Floor of a benchtop vacuum oven, 300 a year. x runs from mid-width towards the user's left, y back from the front panels' outer face.

The hot chamber stands on four 15 mm spacers, bolted M6 at x -204.5 and 90.5, y 35.5 and 519.5. Its front stays put; its rear grows 1.8 mm. Allow 1,080 N: 90 kg plus 200 N of goods. M6 feet: x ±205, y 57.5 and 497.5.

The hood is 597.6 mm wide inside, with 18 mm flanges at each corner. The front panels' backs lie at y 2.5, the rear panel's at 553.8. Their 4.2 mm holes are 9 mm above our underside at x ±89 and ±267, in front also at 195. Behind the front panel are 8.7 mm hinge nuts, 19.5 mm up at x -241 and -103. Partition holes: x 189.5, y 50, 270, 490. M5 earth studs: 225/510, 215/475, 278/505, 265/100.

The floor has to carry the chamber, let its rear slide and give the panels an edge to screw to. A tray does all three: 2 mm DC01 steel, laser cut, braked at 2 mm inside radius and powder coated. It is 597 mm wide, 0.3 mm clear of the hood on each side.

Its edges turn up 18 mm. All four stiffen the sheet, and the front and rear ones hold the 2.7 mm pilot holes for tapping screws. The front and rear flanges are only 562 mm long, so they end 1 mm short of the hood's corner flanges.

The front chamber bolts have round 6.6 mm holes, which fix that end. The rear ones have 11 x 6.6 mm slots along the depth. An M6 bolt can move (11 - 6) / 2 = 2.5 mm each way, more than the 1.8 mm of growth.

The hinge nuts reach down to 19.5 - 4.35 = 15.2 mm, below the flange's top. Two notches, 12 mm wide and 4.5 mm deep, clear them.

The part in build123d (millimetres):

```python
"""Base. Its underside is z = 0. Here y runs forwards from the front panels' outer face, so the y values given above are negative."""

from itertools import pairwise
from build123d import *

W, D, H = 600, 555, 485
FOOT_H = 20
SKIN, SHEET, PANEL = 1.2, 2, 2.5  # covers; base; front and door
LIP = 18
EDGE = 9
PLAY = 0.3
PILOT, CLEAR = 2.7, 4.2  # for 3.5 mm tapping screws
SCREW_PITCH_X, SCREW_PITCH_Z = 178, 180
DECK = FOOT_H + SHEET
ROOM = 305
WALL = 5
CHANNEL_H = 30
RAIL_X = 147.5
RAIL_HOLES = [(0, -242), (0, 242)]
BOLT_HOLE = 6.6
RAIL_SLOT = 11
BATT = 50
WOOL = CHANNEL_H + BATT  # strips between the ribs, and batts over ribs and heaters
HALF = ROOM / 2 + WALL
CX, CZ = -57, DECK + WOOL + HALF  # the chamber's axis
DOOR_HALF = 206
HINGE_X = CX - DOOR_HALF
LEAF_T = 6
BRACKET_T = 12
BRACKET_HOLES = (22, 160)
BUSH_FLANGE = 2
BRACKET_Z = {s: CZ + s * (DOOR_HALF + LEAF_T + BUSH_FLANGE + play + BRACKET_T / 2) for s, play in ((-1, 0), (1, 0.5))}
PARTITION_X = CX + HALF + WOOL
BASE_EARTHS = [(225, -510), (215, -475), (278, -505), (265, -100)]  # cord; partition and rear panel; hood; control panel
EARTH_D = 5
SUB, SIDES = Mode.SUBTRACT, (-1, 1)
Z = Vector(0, 0, 1)


def corners(a, b=None):
    return [(i * a, j * (b or a)) for i in SIDES for j in SIDES]


REAR_SCREWS = [(i * SCREW_PITCH_X, j * (H / 2 - EDGE)) for j in SIDES for i in (-1.5, -0.5, 0.5, 1.5)]
REAR_SCREWS += [(i * (W / 2 - EDGE), j * SCREW_PITCH_Z) for i in SIDES for j in (-1, 0, 1)]
FRONT_SCREWS = REAR_SCREWS + [(195, j * (H / 2 - EDGE)) for j in SIDES]
SILL_SCREWS = sorted(p for p in FRONT_SCREWS if p[1] == EDGE - H / 2)
FLOOR_SCREWS = [(PARTITION_X + EDGE, y) for y in (-50, -270, -490)]
FEET = [(x, y - D / 2) for x, y in corners(205, 220)]
RAIL_BOLTS = [(CX + s * RAIL_X, y - D / 2) for s in SIDES for _, y in RAIL_HOLES]
SLIDING_BOLTS, FIXED_BOLTS = RAIL_BOLTS[::2], RAIL_BOLTS[1::2]  # the chamber is fixed at the door and grows to the rear
BRACKET_SCREWS = [(HINGE_X + x, z) for z in BRACKET_Z.values() for x in BRACKET_HOLES]


def rod(d, z0, z1, mode=Mode.ADD):
    with Locations((0, 0, (z0 + z1) / 2)):
        Cylinder(d / 2, abs(z1 - z0), mode=mode)


def holes(plane, points, d, reach=5):
    with Locations(plane), Locations(*points):
        rod(d, -reach, reach, SUB)


def folded(plane, line, t, length, r=None):
    """Sheet folded square along a mid-line with inside radius r (one thickness as a rule), centred on the plane."""
    line = [Vector(at) for at in line]
    normals = [Z.cross(b - a).normalized() * t / 2 for a, b in pairwise(line)]
    shifts = [normals[0], *[a + b for a, b in pairwise(normals)], normals[-1]]
    right, left = ([at + s * shift for at, shift in zip(line, shifts)] for s in SIDES)
    with BuildPart() as p:
        with BuildSketch(plane) as section:
            Polygon(*right, *reversed(left), align=None)
            for i, (a, b) in enumerate(pairwise(normals), 1):
                inner, outer = (left, right) if a.cross(b).Z > 0 else (right, left)
                fillet(section.vertices().sort_by_distance(inner[i])[0], r or t)
                fillet(section.vertices().sort_by_distance(outer[i])[0], (r or t) + t)
        extrude(amount=length / 2, both=True)
    return p.part


def trough(left, right, floor, rim):
    return [(left, rim), (left, floor), (right, floor), (right, rim)]


side, front, rear = W / 2 - SKIN - PLAY - SHEET / 2, -PANEL - SHEET / 2, SKIN + SHEET / 2 - D
with BuildPart() as p:
    add(folded(Plane.XZ.offset(-(front + rear) / 2), trough(-side, side, SHEET / 2, LIP), SHEET, front - rear - 3 * SHEET))
    add(folded(Plane.YZ, trough(rear, front, SHEET / 2, LIP), SHEET, W - 2 * LIP - 2))
    holes(Plane.XZ, [(x, EDGE) for x, _ in SILL_SCREWS], PILOT)
    holes(Plane.XZ.offset(D), [(x, EDGE) for x, _ in REAR_SCREWS[:4]], PILOT)
    holes(Plane.XY, FEET + FIXED_BOLTS, BOLT_HOLE)
    with BuildSketch(), Locations(*SLIDING_BOLTS):
        SlotOverall(RAIL_SLOT, BOLT_HOLE, rotation=90)
    extrude(amount=SHEET, mode=SUB)
    holes(Plane.XY, FLOOR_SCREWS, CLEAR)
    holes(Plane.XY, BASE_EARTHS, EARTH_D)
    with Locations(*[(x, -PANEL, z - FOOT_H) for x, z in BRACKET_SCREWS[:2]]):  # notches for the lower hinge's nuts
        Box(12, 12, 12, mode=SUB)

result = p.part
```
